The operator of a stair-climbing lifter holds its control pod in one hand. This is the front housing. Sizes in mm from the joystick's axis on the front face, with y toward the display.

- Joystick: M22 neck, 18 deep, nut 27 across flats.
- Display centred at y = 93, glued in behind the face: window 64 x 16, bezel 71 x 24 x 7, board 80 x 36 behind it.
- Stick-on keypad on the face, its flat tail passing inward at y = 44.
- Cable socket in the lower end, on the centreline at y = -41 and 17 behind the face: M12 neck 9 long, nut 14 across flats.
- A flat back closes the housing on a 1.5 foam gasket, to be squeezed to 1.
- IP54, building sites, gloves.
- 60 a year, without a mould.

Sixty housings with openings on two sides and bosses inside suit printing from PA12 powder, which needs no tool. The shell is painted afterwards.

Walls are 2.5 mm. The outline is about 95 mm wide at the display, whose 80 mm board fits inside, and narrows to about 79 mm above a rounded end for the hand. The front edge has a 3 mm radius.

Five 8 mm bosses take tapping screws from the back, in 2.3 mm pilot holes 10 mm deep. They stand 1 mm beyond the rim, so the back seats on them and the gasket is squeezed from 1.5 to 1 mm however hard the screws are driven. The holes are 22.3 mm for the joystick and 12.3 mm for the socket. The lower end is curved, so a flat pad inside gives the socket's nut an even seat. The keypad's tail passes through a 16 x 3 mm slot that the keypad covers.

The five screws pass through the back inside the gasket. Bare contact under their heads and on the bosses does not surely keep splashed water out, and so would not secure IP54. Each screw therefore gets a bead of neutral-cure silicone under its head when the housing is closed, which seals its hole in the back from outside. Taking the screws out breaks the beads, so each needs a new one whenever the back has been off.

CAD program (CadQuery, mm):

```python
"""Pod shell."""

import math
import cadquery as cq

POD_DEEP = 34
POD_WALL = 2.5
POD = [(0, 126, 20), (-49, 113, 8), (-43, 35, 60), (-37, -41, 34), (37, -41, 34), (43, 35, 60), (49, 113, 8)]
POD_SCREWS, POD_GASKET = ((0, 117), (-37, 66), (37, 66), (-16, -26), (16, -26)), 1
DISPLAY = (64, 16)
DISPLAY_Y = 93


def outline(corners, z):
    """A closed wire at height z from corners (u, v, radius)."""
    points = [cq.Vector(u, v, 0) for u, v, _ in corners]
    wire = cq.Workplane("XY", origin=(0, 0, z))
    for k, here in enumerate(points):
        back, on = (points[k - 1] - here).normalized(), (points[(k + 1) % len(points)] - here).normalized()
        radius, half = corners[k][2], back.getAngle(on) / 2
        leg = radius / math.tan(half)
        first, last = here + back * leg, here + on * leg
        middle = here + (back + on).normalized() * (radius / math.sin(half) - radius)
        wire = wire.lineTo(first.x, first.y) if k else wire.moveTo(first.x, first.y)
        wire = wire.threePointArc((middle.x, middle.y), (last.x, last.y))
    return wire.close()


def window(width, height, y):
    """A cutter with rounded corners for an opening through the front wall."""
    return (
        cq.Workplane("XY", origin=(0, y, -POD_WALL))
        .box(width, height, POD_WALL, centered=(True, True, False))
        .edges("|Z")
        .fillet(1)
    )


shell = outline(POD, POD_GASKET - POD_DEEP).extrude(POD_DEEP - POD_GASKET).faces(">Z").edges().fillet(3)
shell = shell.cut(outline(POD, -POD_DEEP).offset2D(-POD_WALL).extrude(POD_DEEP - POD_WALL))

screws = cq.Workplane("XY", origin=(0, 0, -POD_DEEP)).pushPoints(POD_SCREWS)
shell = shell.union(screws.circle(8 / 2).extrude(POD_DEEP - POD_WALL))
# inside the gasket: the screw is sealed with silicone under its head
screws = cq.Workplane("XY", origin=(0, 0, -POD_DEEP)).pushPoints(POD_SCREWS)
shell = shell.cut(screws.circle(2.3 / 2).extrude(10))

shell = shell.cut(window(*DISPLAY, DISPLAY_Y))
shell = shell.cut(window(16, 3, 44))  # for the keypad's tail
shell = shell.cut(cq.Workplane("XY").circle(22.3 / 2).extrude(-POD_WALL))

# a flat seat for the nut
seat = cq.Workplane("XY", origin=(0, POD[3][1] + 2, POD_GASKET - POD_DEEP)).box(
    20, POD_WALL + 1.1 - 2, POD_DEEP - POD_GASKET - POD_WALL, centered=(True, False, False)
)
shell = shell.union(seat)
shell = shell.cut(cq.Workplane("XZ", origin=(0, POD[3][1], -POD_DEEP / 2)).circle(12.3 / 2).extrude(-6))

result = shell
```
